This part connects a bought 20 inch rim to the hub of a driven wheel.

The hub has a 115 mm pilot, 20 long, and six M14 threads on a 160 circle; its flange is 190 across. The rim has four lugs at right angles. Each has two M10 threads, 206 from the centre along the lug's direction and 28 to either side of it. Hub face and lug faces lie in one plane, and the part sits on their outer side. The rim's inside is 230 in radius there.

The wheel carries 3.2 kN and drives with up to 902 N m. Hard cornering puts 1.92 kN sideways on the tyre, 425 below the axis. Expect stones, water and de-icing fluid. Four per vehicle make 400 a year.

With both seats in one plane, the part can stay flat: 12 mm S355, laser cut, without forming or machining.

Side force governs. It gives 1,920 × 0.425 = 816 N m, shared by the two halves of the plate. Beside the hub's flange the plate is 364 mm wide, so each half sees about 47 MPa. Drive torque is light work for the rim bolts: 902 N m over eight bolts at 208 mm is 0.54 kN each.

The outline is a square with its corners cut off. Each 110 mm cut edge spans a lug's two bolts, and the long sides leave out metal between the lugs where nothing is bolted. Corners rounded by 12 mm pass the rim with 2 mm to spare.

The 115.5 mm bore centres the disc on the pilot, so the M14 holes can be wide, at 15.5. The rim is placed by its bolts alone: their 11 mm holes let it sit 0.5 mm off the disc's centre, and the bore's play adds 0.25 mm. At 25 km/h the 35 kg of rim and tyre, 0.75 mm off the axis, pull with only 7 N, so this does no harm. The clamped faces stay free of paint, which would creep and loosen the bolts.

CAD program (CadQuery, mm):

```python
"""Wheel disc."""

import math
import cadquery as cq

DISC_T = 12
DISC_TIP = 222
DISC_FLAT = 110
RIM_BOLT_R = 206
RIM_BOLT_GAP = 56
WHEEL_PCD, WHEEL_PILOT = 160, 115  # wheel face: six M14 on 160


def polar(r, degrees, about=(0, 0)):
    return about[0] + r * math.cos(math.radians(degrees)), about[1] + r * math.sin(math.radians(degrees))


def ring(pcd, count, first=0):
    return [polar(pcd / 2, first + k * 360 / count) for k in range(count)]


SIDES = (1, -1)
WHEEL_BOLTS = ring(WHEEL_PCD, 6)
RIM_BOLTS = [polar(s * RIM_BOLT_GAP / 2, a + 90, polar(RIM_BOLT_R, a)) for a in range(0, 360, 90) for s in SIDES]

result = (
    cq.Workplane("XY")
    .polyline([polar(s * DISC_FLAT / 2, a + 90, polar(DISC_TIP, a)) for a in range(0, 360, 90) for s in (-1, 1)])
    .close()
    .extrude(DISC_T)
    .edges("|Z")
    .fillet(12)
    .faces(">Z")
    .workplane(origin=(0, 0, 0))
    .hole(WHEEL_PILOT + 0.5)
    .pushPoints(WHEEL_BOLTS)
    .hole(15.5)
    .pushPoints(RIM_BOLTS)
    .hole(11)
    .pushPoints(ring(280, 4))
    .hole(9)
)
```
